At the end of each drone arm, one piece must join the arm tube to the motor, house the speed controller and carry a spray hanger.

Datum: the tube's axis directly below the motor's shaft, x outward, z up. The carbon tube is 40 mm outside and ends at x = 41. It has a 20 mm wire hole at x = −8 and a 4.1 mm side hole at x = −34 that sets the motor upright.

The controller is 58 × 46 × 17 mm and sheds its heat into your part. A 3 mm lid closes over it at z = 43, with M4 screws at (−72, ±25). The motor stands on the lid, with M4 threads at (±15, ±28.5), and is screwed on from below. The hanger needs two M3 threads at y = ±17 in a face at z = −38, with a way through for a 6 mm hose.

Loads are 216 N of lift and 8 N m of motor torque. Spray gets everywhere, so trapped water must drain. We need 12,000 a year.

Heat from the controller and the number of features both point to die-cast A380, with the fits milled afterwards and the outside painted.

A barrel 87 mm long and 47 mm across surrounds the tube. It is cast under size by two cores that meet at the wire hole, then bored to 40 mm. A 3 mm slit underneath and four M4 screws, two near each end, pinch it shut. An M4 screw through a side pad at x = −34 enters the tube's hole and fixes the roll.

On top is a tray, 141 × 62 mm with a 3 mm floor and 2.5 mm walls. It gives 19 mm of height for the 17 mm controller and space inboard for the motor's plugs. Full-height bosses carry the motor screws, so lift goes straight to the floor. Pockets beside the barrel keep the metal from becoming thick.

Two 5 mm holes drain the tray, but not the pockets. These reach 9 mm below its floor and by themselves would hold about 10 ml between them, beside and under the controller. So each pocket has a 4 mm hole drilled through its outer wall at x = −24, z = 16.5. The hole's lower edge is 0.5 mm below the pocket's bottom, so that the casting's scatter leaves no puddle. The middle keel ears carry the hanger's threads, with a 28 × 15 mm hose way between them.

The part in CadQuery (millimetres):

```python
"""Motor mount. A slit barrel that pinches the tube, under a tray for the speed controller."""

import math
import cadquery as cq

SIDES = (1, -1)
DRAFT = 1
DIE_DRAFT = 2
CLEAR = {3: 3.4, 4: 4.5, 5: 5.5, 6: 6.6}  # clearance holes
TUBE_D = 40
WIRE_HOLE_X = -8
WIRE_HOLE = 20
CLOCK_X = -34
CLOCK_Y = 25
BARREL_X, BARREL_R, SLIT = (-48, 39), 23.5, 3
PINCH_X, PINCH_Z, PINCH_W, KEEL, KEEL_HALF = (-41, -27, 16, 31), -29, 7, -38, 21
TRAY_X, MOUNT_W, MOUNT_Z, MOUNT_R, DIE_WALL = (-96, 45), 62, (21, 43), 14, 2.5
BASE_BOLTS, LID_BOLTS = [(x, y) for x in (-15, 15) for y in (-28.5, 28.5)], [(-72, -25), (-72, 25)]
EAR_D = 8.6
WELL_Y, WELL_W, WELL_Z = 16.5, 9, 15  # cored beside the barrel
MOUNT_DRAINS, MOUNT_DRAIN_D = [(-84, y) for y in (-18, 18)], 5
WELL_DRAIN_X, WELL_DRAIN_Z, WELL_DRAIN_D = -24, 16.5, 4  # its lower edge is just below the well's bottom
ADAPTER_BOLT = 17


def tan(degrees):
    return math.tan(math.radians(degrees))


def whole(half):
    """A symmetric outline, anticlockwise, from its right half."""
    return [*half, *[(-x, y) for x, y in reversed(half)]]


def prism(x, y, start, end, lean=DRAFT, inset=0):
    """A block with this outline at start, whose sides lean in toward end."""
    if lean < 0:  # drawn from its wide end
        return prism(x, y, end, start, -lean, inset + abs(end - start) * tan(lean))
    plane = cq.Plane(origin=(sum(x) / 2, sum(y) / 2, start), xDir=(1, 0, 0), normal=(0, 0, end - start))
    return (
        cq.Workplane(plane)
        .rect(x[1] - x[0] - 2 * inset, y[1] - y[0] - 2 * inset)
        .extrude(abs(end - start), taper=lean)
    )


def post(d, start, end, draft=DRAFT):
    """A round boss or core pin, d across at its free end."""
    height = abs(end - start)
    cone = cq.Solid.makeCone(
        d / 2 + height * tan(draft), d / 2, height, cq.Vector(0, 0, start), cq.Vector(0, 0, end - start)
    )
    return cq.Workplane(obj=cone)


def rod(d, start, end, on="XY", at=(0, 0, 0)):
    """A straight cylinder along the normal of a plane through this point."""
    return cq.Workplane(on, origin=at).workplane(offset=start).circle(d / 2).extrude(end - start)


def rounded_block(x, width, start, end, radius, inset=0, draft=DIE_DRAFT):
    """A drafted block with round corners that has its full size at start."""
    outline = (
        cq.Sketch()
        .rect(x[1] - x[0] - 2 * inset, width - 2 * inset)
        .vertices()
        .fillet(radius - inset)
    )
    plane = cq.Plane(origin=(sum(x) / 2, 0, start), xDir=(1, 0, 0), normal=(0, 0, end - start))
    return cq.Workplane(plane).placeSketch(outline).extrude(abs(end - start), taper=draft)


def placed(body, points):
    """Copies of a body at these points."""
    return cq.Workplane("XY").pushPoints(points).eachpoint(lambda loc: body.val().moved(loc), True)


floor, top = MOUNT_Z
barrel = (
    cq.Workplane("YZ", origin=(-60, 0, 0))
    .circle(BARREL_R)
    .extrude(120)
    .polyline(whole([(BARREL_R - 0.1, -2), (BARREL_R + 0.8, floor + 1)]))
    .close()
    .extrude(120)
    .polyline(whole([(5, KEEL + 2), (5.6, -15)]))
    .close()
    .extrude(120)
    .intersect(prism(BARREL_X, (-40, 40), top, KEEL, DRAFT, -0.7))
)

wells = placed(
    rounded_block((BARREL_X[0] + 3, BARREL_X[1] - 3), WELL_W, floor + 4, WELL_Z, 2, draft=3),
    [(0, side * WELL_Y) for side in SIDES],
).cut(rod(2 * BARREL_R, *TRAY_X, "YZ"))

bosses = placed(
    rounded_block((-4, 4), 15, top, floor + 2, 3, draft=-DRAFT),
    [(x, y + math.copysign(4, y)) for x, y in BASE_BOLTS + LID_BOLTS],
).intersect(rounded_block(TRAY_X, MOUNT_W, top, floor, MOUNT_R, 1))

mount = (
    rounded_block(TRAY_X, MOUNT_W, top, floor, MOUNT_R)
    .union(barrel)
    .union(placed(post(EAR_D, top, floor), BASE_BOLTS))
    .union(prism((CLOCK_X - 4.2, CLOCK_X + 4.2), (15, CLOCK_Y + 0.1), -4.8, floor + 1, -DRAFT))
    .cut(rounded_block(TRAY_X, MOUNT_W, top, floor + 3, MOUNT_R, DIE_WALL))
    .cut(wells)
    .union(bosses)
)
for x in (*PINCH_X, 0):  # ears for the pinch screws; the middle one takes the hanger
    mount = mount.union(
        prism((x - PINCH_W / 2, x + PINCH_W / 2), (-KEEL_HALF, KEEL_HALF), KEEL, -5, -1.5)
    )
mount = (
    mount.cut(prism((-60, 60), (-SLIT / 2, SLIT / 2), -15, KEEL - 1, -DIE_DRAFT))
    .cut(placed(post(WIRE_HOLE, floor + 4, 10, DIE_DRAFT), [(WIRE_HOLE_X, 0)]))
    # they let out the water that passes the lid's seam
    .cut(placed(post(MOUNT_DRAIN_D, floor + 4, floor, 3), MOUNT_DRAINS))
    .cut(rounded_block((-20, 8), 15, KEEL - 1, -12, 5))  # hose way
)

# machined
mount = mount.cut(rod(TUBE_D, -55, 55, "YZ"))  # 40 mm arm tube
for side in SIDES:  # drilled from each side, into the well only
    mount = mount.cut(rod(WELL_DRAIN_D, side * 19, side * 30, "ZX", (WELL_DRAIN_X, 0, WELL_DRAIN_Z)))
mount = (
    mount.cut(placed(rod(CLEAR[4], floor, top), BASE_BOLTS))  # the motor is screwed on from below
    .cut(rod(4, 0, CLOCK_Y, "ZX", (CLOCK_X, 0, 0)))  # M4
    .cut(rod(8, CLOCK_Y, 30, "ZX", (CLOCK_X, 0, 0)))
    .cut(placed(rod(4, top - 11, top), LID_BOLTS))  # M4
    .cut(placed(rod(3.3, top - 14, top), LID_BOLTS))
)
for side in SIDES:
    mount = mount.cut(rod(3, 0, 8, at=(0, side * ADAPTER_BOLT, KEEL)))  # M3
    mount = mount.cut(rod(2.5, 0, 10, at=(0, side * ADAPTER_BOLT, KEEL)))
for x in PINCH_X:
    mount = (
        mount.cut(rod(4, -30, 0, "ZX", (x, 0, PINCH_Z)))
        .cut(rod(CLEAR[4], 0, KEEL_HALF - 1, "ZX", (x, 0, PINCH_Z)))
        .cut(rod(8, KEEL_HALF - 1, 30, "ZX", (x, 0, PINCH_Z)))
    )

result = mount
```
